The side floats of a small workboat end in a blunt face 134 mm across. Four stacked pieces taper each float down to a pipe fitting 31 mm across. This is the rearmost piece.

- It sits on a 25.4 mm pipe that runs along the float's axis.
- Behind it is the float's face, 134 mm in diameter. Ahead is the next piece, 100 mm in diameter.
- The four pieces share 48 mm of length equally.
- It must stay in place without drifting or turning, in salt water and sun, and give way softly when it brushes a pile.
- It must not soak up water.
- 20 a year.

Closed-cell foam floats, yields to a pile and takes up no water. At 20 a year a moulded nose would not repay its tool, while plain discs are laser-cut from sheet, so the taper is made in steps.

An equal share of the length makes the disc 12 mm thick. Its diameter of 118 mm lies about midway between its neighbours: a step of 8 mm in radius behind and 9 mm ahead, so no one edge stands far out to catch weed or rope.

The bore is 24.6 mm for a 25.4 mm pipe. The foam stretches by 0.8 mm and grips, so the disc needs no glue.

CAD program (CadQuery, mm):

```python
"""Nose disc 118."""

import cadquery as cq

NOSE_DISCS, NOSE_DISC_T = (118, 100, 80, 58), 12
FLOAT_BORE = 24.6

d = NOSE_DISCS[0]
length = NOSE_DISC_T

result = cq.Workplane("XY").circle(d / 2).circle(FLOAT_BORE / 2).extrude(length)
```
